A fitter swings the lever of a robot tool changer by a small knob, pushing sideways with up to 150 N about ten times a day, often with gloves on. The knob is made of two equal pieces, one on each side of the lever's eye: a 2 mm steel plate with a 9 mm hole and a 16 mm round end, joined through the hole by a knurled steel pin, 5.06 mm across and 7 mm long. The eye's centre is 37.5 mm from the changer's axis and the changer's two bodies, one on each side of the plate, reach out to 25 mm, so the knob has to stay clear of them; 2,000 pieces a year, indoors.

With no mould to pay for, 2,000 pieces a year are turned from acetal rod, which is smooth to the hand and gives enough to be pressed onto a knurled pin. The knob is 16 mm across, the same as the lever's round end, so no steel edge stands out, and its near side passes 4.5 mm from the changer's bodies.

An 8.7 mm sleeve centres the piece in the 9 mm hole and takes the side push. It is 0.9 mm long, so two of them leave 0.2 mm between their ends in the 2 mm plate, and both knob faces can close on the steel.

The socket is 5 mm across, a 0.06 mm press on the pin, and 3.5 mm deep, half the pin's length. The outer edge is one round sweep, and the face is dished by 0.2 mm.

The part in OpenSCAD (millimetres):

```openscad
// Knob half.

$fn = 96;

EDGE = 0.3;  // chamfer round a face
KNOB_D = 16;
KNOB_T = 4;
KNOB_LAND = 1.2;
KNOB_FACE_D = 12.4;
KNOB_DISH = 0.2;
SLEEVE_D = 8.7;  // centres it in the eye
SLEEVE_L = 0.9;
SOCKET_D = 5;
SOCKET_DEPTH = 3.5;

eps = 0.01;

module from_behind(z) {
    translate([0, 0, z]) rotate([180, 0, 0]) children();
}

// A hole down from z = 0, with a chamfer at its mouth and a flat floor.
module hole(d, depth, mouth) {
    r = d / 2;
    rotate_extrude()
        polygon([
            [0, eps], [r + mouth + eps, eps], [r, -mouth],
            [r, -depth], [0, -depth]
        ]);
}

// A knob half: round edge, dished face.
module knob_button() {
    face_r = KNOB_FACE_D / 2;

    // The round edge leaves the land upright and ends at the face.
    run = KNOB_D / 2 - face_r;
    rise = KNOB_T - KNOB_LAND;
    edge_r = (run * run + rise * rise) / (2 * run);
    edge_x = KNOB_D / 2 - edge_r;
    edge_angle = atan2(rise, face_r - edge_x);
    edge_steps = 32;

    // The dish is level at the axis.
    dish_r = (face_r * face_r + KNOB_DISH * KNOB_DISH) / (2 * KNOB_DISH);
    dish_angle = asin(face_r / dish_r);
    dish_steps = 16;

    rotate_extrude()
        polygon(concat(
            [[0, 0], [KNOB_D / 2, 0]],
            [for (i = [0 : edge_steps])
                let (a = edge_angle * i / edge_steps)
                [edge_x + edge_r * cos(a), KNOB_LAND + edge_r * sin(a)]],
            [for (i = [dish_steps - 1 : -1 : 0])
                let (a = dish_angle * i / dish_steps)
                [dish_r * sin(a), KNOB_T - KNOB_DISH + dish_r * (1 - cos(a))]]
        ));
}

module sleeve() {
    r = SLEEVE_D / 2;
    rotate_extrude()
        polygon([
            [0, eps], [0, -SLEEVE_L], [r - EDGE, -SLEEVE_L],
            [r, EDGE - SLEEVE_L], [r, eps]
        ]);
}

difference() {
    union() {
        knob_button();
        sleeve();
    }
    from_behind(-SLEEVE_L) hole(SOCKET_D, SOCKET_DEPTH, mouth = EDGE);
}
```
